Inside the eye of a robot's link rod joint, two taper roller bearings of 60 × 110 mm run on a 60 mm pin. This part keeps their inner rings 15.5 mm apart and so sets their preload; a draw screw clamps the stack with about 130 kN. Measured from the eye's middle, the outer rings begin 6 mm to each side, and the cast bore between them is 98 mm. The cages start just above 69 mm diameter at the inner rings' faces. The bearings and this part are already in the eye, out of sight, when the pin is pushed through. The pin's nose is tapered by 3 mm on the radius. The room is full of grease. Each robot has two such joints, so 240 are needed a year.

Two problems meet here: an exact width under load, and a loose ring that must not drop out of the pin's way.

For the first, it is turned from 42CrMo4 tube and ground on both ends to suit each eye. The ends are 69 mm across, which keeps them below the cages. 130 kN on about 800 mm² is 163 MPa.

For the second, a collar 93 mm across and 4 mm wide stands round the middle. Lying in the 98 mm bore, the ring is only 2.5 mm low, and the pin's nose, with its 3 mm taper, lifts it. A plain 69 mm ring could sink 14.5 mm and block the pin. The collar keeps 4 mm from each outer ring.

The bore is 60.2 mm, so that it slides freely on the pin.

The part in CadQuery (millimetres):

```python
"""Cone spacer, along z from one end; the eye's middle lies at z = 7.75."""

import cadquery as cq

ROD_BEARING, ROD_BEARING_Y = (60, 110, 23.75, 22, 19), 6  # 30212
CONE_BACK = ROD_BEARING_Y + ROD_BEARING[2]
CONE_GAP = 2 * (CONE_BACK - ROD_BEARING[3])  # ground to suit the eye, it sets the bearings' preload
CONE_SPACER_R = 34.5  # at its ends, which bear on the cones below their cages
CONE_COLLAR_R, CONE_COLLAR = 46.5, 4  # it stays 4 behind the cups, and lies in the eye, within reach of the pin's nose, until the pin lifts it
CONE_NECK = (CONE_GAP - CONE_COLLAR) / 2

outside = [
    (CONE_SPACER_R, 0),
    (CONE_SPACER_R, CONE_NECK),
    (CONE_COLLAR_R, CONE_NECK),
    (CONE_COLLAR_R, CONE_GAP - CONE_NECK),
    (CONE_SPACER_R, CONE_GAP - CONE_NECK),
    (CONE_SPACER_R, CONE_GAP),
]
inside = [(30.6, 0), (30.1, 0.5), (30.1, CONE_GAP - 0.5), (30.6, CONE_GAP)]

result = (
    cq.Workplane("XZ")
    .polyline(outside + inside[::-1])
    .close()
    .revolve(360, (0, 0, 0), (0, 1, 0))
)
```
